This part holds the inner end of a multicopter's arm between the two plates of the centre frame. Measure from the tube's inner end, on its axis, with x outward.

- Arm tube: eight-sided, 34 mm wide and 50 mm high, corners bevelled by 9 mm, size within ±0.3 mm. A 4.1 mm hole crosses its sides at x = 6.
- Plates: their faces lie 30 mm above and below the axis. Each has holes for M4 screws at x = 6 and 54, 18 mm either side.
- Two screw heads, 7.6 mm across and 2.2 mm high, stand on the lower plate at x = 37.5, 8 mm either side.
- A foam seal rests on the outer face, at x = 60.
- Leads run through the tube and out at its inner end.
- Load: 150 N upward at x = 505.
- Salt air; 160 a year.

The load puts 150 × 475 = 71 N·m on the middle of the joint, and the leads need an open way through. I mill the block from 6061 bar slightly larger than its 46 × 60 mm, so its outside needs little cutting.

The socket runs right through, 0.2 mm clear of the tube all round. Epoxy fills that gap and takes up the tube's tolerance. A 4 mm dowel through both side walls keeps the tube in if the bond fails.

The work is done at the ends, so a 36 × 38 mm window opens each side and leaves a 12 mm ring at either end. The rings' middles are 48 mm apart and take about 71,000 / 48 = 1,480 N each. The plate screws enter these rings, in the corners that the tube's bevels leave solid. Two 9 mm pockets, 2.6 mm deep, clear the screw heads below.

CAD program (CadQuery, mm):

```python
"""Root block."""

import math
import cadquery as cq

PITCH = {3: 0.5, 4: 0.7, 5: 0.8, 8: 1}
LEAD_IN = 0.3
TUBE_W = 34
TUBE_H = 50
TUBE_BEVEL = 9
TUBE_R = 4
TUBE_PLAY = 0.2
BLOCK_W, BLOCK_H, BLOCK_SCREW_Y = 46, 60, 18
ROOT_X = 205
ROOT_L = 60
ROOT_RING = 12
HEAD_ROOM = (9, 2.6)
DOWEL_HOLE = 4.1
POST_T = 15
POST_END_Y = 8
DRUM_X = 250
POST_X = DRUM_X - POST_T / 2
SIDES = (-1, 1)


def octagon_points(grow):
    w, h, c = TUBE_W / 2 + grow, TUBE_H / 2 + grow, TUBE_BEVEL + grow * (2 - math.sqrt(2))
    return [(w, h - c), (w - c, h), (c - w, h), (-w, h - c), (-w, c - h), (c - w, -h), (w - c, -h), (w, c - h)]


def octagon(grow):
    """The arm's section, grown all round."""
    points = octagon_points(grow)
    return cq.Sketch().polygon(points + points[:1]).vertices().fillet(TUBE_R + grow)


def block_screws(block, m, depth):
    """Cuts the tapped holes into the top and the bottom of the block."""
    d = m - PITCH[m]
    drill_depth = round(depth + 2.5 * PITCH[m] + 0.3 * m, 1) - 0.3 * d
    for t in SIDES:
        places = cq.Workplane("XY", origin=(ROOT_L / 2, 0, t * BLOCK_H / 2)).rarray(
            ROOT_L - ROOT_RING, 2 * BLOCK_SCREW_Y, 2, 2
        )
        block = block.cut(places.circle(d / 2).extrude(-t * drill_depth))
        block = block.cut(places.circle(m / 2).extrude(-t * depth))
    return block


def make_root_block():
    block = cq.Workplane("XY").box(ROOT_L, BLOCK_W, BLOCK_H, centered=(False, True, True))
    block = block.cut(cq.Workplane("YZ").placeSketch(octagon(TUBE_PLAY)).extrude(ROOT_L))

    # lead-in at both mouths of the bore
    inside = cq.selectors.BoxSelector(
        (-1, -BLOCK_W / 2 + 1, -BLOCK_H / 2 + 1), (ROOT_L + 1, BLOCK_W / 2 - 1, BLOCK_H / 2 - 1)
    )
    block = block.faces("<X or >X").edges(inside).chamfer(LEAD_IN)

    # side windows
    window = (
        cq.Workplane("XY", origin=(ROOT_L / 2, 0, 0))
        .box(ROOT_L - 2 * ROOT_RING, 2 * BLOCK_W, 38)
        .edges("|Y")
        .fillet(6)
    )
    block = block.cut(window)

    # room for the two screw heads on the lower plate
    head_room = (
        cq.Workplane("XY", origin=(POST_X - ROOT_X, 0, -BLOCK_H / 2))
        .pushPoints([(0, s * POST_END_Y) for s in SIDES])
        .circle(HEAD_ROOM[0] / 2)
        .extrude(HEAD_ROOM[1])
    )
    block = block.cut(head_room)

    block = block_screws(block, 4, 7.2)

    # dowel holes through both side walls
    dowels = (
        cq.Workplane("XZ", origin=(ROOT_RING / 2, BLOCK_W / 2, 0))
        .circle(DOWEL_HOLE / 2)
        .extrude(BLOCK_W)
    )
    return block.cut(dowels)


result = make_root_block()
```
